This post hangs a therapy arm under a link and turns with it about an upright 20 mm shaft, which clamps everything lengthwise. Heights are from the arm block's top face.

- Below: the block, 46 mm wide, with two 6 mm dowels at ±16 mm that stand up 8 mm.
- Above: a bearing spacer, 26 mm outside, underside at 77. The link's boss, 50 mm across, reaches down to 78; the link itself to 84.
- An 8 mm stop pin hangs from the link at radius 34, its tip at 77.5. It is a plunger: pulled up 7 mm, it lets the loose segment slide past to the other side. The arm swings 130° one way and 20° the other; for the other limb, mirrored.
- A loose segment, 7.8 mm wide and 5 thick, shuts off the unused part. Its middle goes 70° to either side of the pin's neutral place. Two 5 mm dowels, 15° either side of that middle, stand 5 mm out below, with an M5 screw between them from underneath.

Bending: 104 N m. 200 a year.

Everything here lies round one axis, so the post is turned from aluminium bar and only the stop's features are milled. The 44 mm body with its 20 mm bore has a section modulus of about 7,300 mm³ at its dowel holes; 104 N m gives 14 MPa.

At the top it widens to a flange 86 mm across and 11 mm thick, which reaches past the pin's circle. A recess of 52 mm, 4 mm deep, seats the spacer at 77 and clears the link's boss by 1 mm.

The pin runs in a groove 8.2 mm wide and 5 mm deep, over 130° to each side, so one post serves both limbs. The segment lies in the same groove. A 5.1 mm slot goes on through the groove's floor and ends 85° to each side, which is 70 + 15: the outer dowel meets its end and takes the pin's push, so the screw only holds the segment down.

Two 6.1 mm holes, 9 mm deep, drop over the block's dowels.

The part in CadQuery (millimetres):

```python
"""Shoulder post. The swing plunger runs in the groove. The stop lies in it too; the slot in its floor ends the stop's way for a left and for a right limb."""

import math
import cadquery as cq

LEAD = 0.5


def pm(a, about=0):
    return about - a, about + a


MAIN_BEARING = (20, 42, 12)  # 7004
LINK_Z = 1222
SWING_IN, SWING_OUT, SWING_STOP_R = 130, 20, 34  # degrees across the body and backward, from the offset link's heading
POST_D, FLANGE_D, FLANGE_T, FLANGE_TOP, FLANGE_RECESS = 44, 86, 11, LINK_Z - 3, 4
CLEVIS_TOP = 1138
CLEVIS_DOWELS = [(x, 0) for x in pm(16)]
STOP_PIN = 8
SWING_GROOVE, SWING_STOP_ARC, SWING_DOWEL, SWING_DOWEL_AT = 5, 50, (5, 10), 15  # its depth; degrees from the stop's middle to the plunger and to each dowel
SWING_STOP_AT = SWING_OUT + SWING_STOP_ARC


def arc_slot(radius, width, start, end, z):
    """A round-ended slot along an arc about the origin; angles in degrees."""

    def at(r, angle, along=0):
        c, s = math.cos(math.radians(angle)), math.sin(math.radians(angle))
        return r * c - along * s, r * s + along * c

    inner, outer, middle = radius - width / 2, radius + width / 2, (start + end) / 2
    return (
        cq.Workplane("XY", origin=(0, 0, z))
        .moveTo(*at(outer, start))
        .threePointArc(at(outer, middle), at(outer, end))
        .threePointArc(at(radius, end, width / 2), at(inner, end))
        .threePointArc(at(inner, middle), at(inner, start))
        .threePointArc(at(radius, start, -width / 2), at(outer, start))
        .close()
    )


POST_L = FLANGE_TOP - CLEVIS_TOP

bore = MAIN_BEARING[0] / 2
post = (
    cq.Workplane("XZ")
    .polyline([
        (bore, LEAD), (bore + LEAD, 0),
        (POST_D / 2 - LEAD, 0), (POST_D / 2, LEAD),
        (POST_D / 2, POST_L - FLANGE_T),
        (FLANGE_D / 2 - 1, POST_L - FLANGE_T), (FLANGE_D / 2, POST_L - FLANGE_T + 1),
        (FLANGE_D / 2, POST_L - 1), (FLANGE_D / 2 - 1, POST_L),
        (26, POST_L), (26, POST_L - FLANGE_RECESS), (bore, POST_L - FLANGE_RECESS),
    ])
    .close()
    .revolve(360, (0, 0, 0), (0, 1, 0))
)
post = post.cut(arc_slot(SWING_STOP_R, STOP_PIN + 0.2, *pm(SWING_IN, 180), POST_L).extrude(-SWING_GROOVE))
post = post.cut(arc_slot(SWING_STOP_R, SWING_DOWEL[0] + 0.1, *pm(SWING_STOP_AT + SWING_DOWEL_AT, 180), POST_L).extrude(-FLANGE_T))
post = post.cut(cq.Workplane("XY").pushPoints(CLEVIS_DOWELS).circle(6.1 / 2).extrude(9))

result = post
```
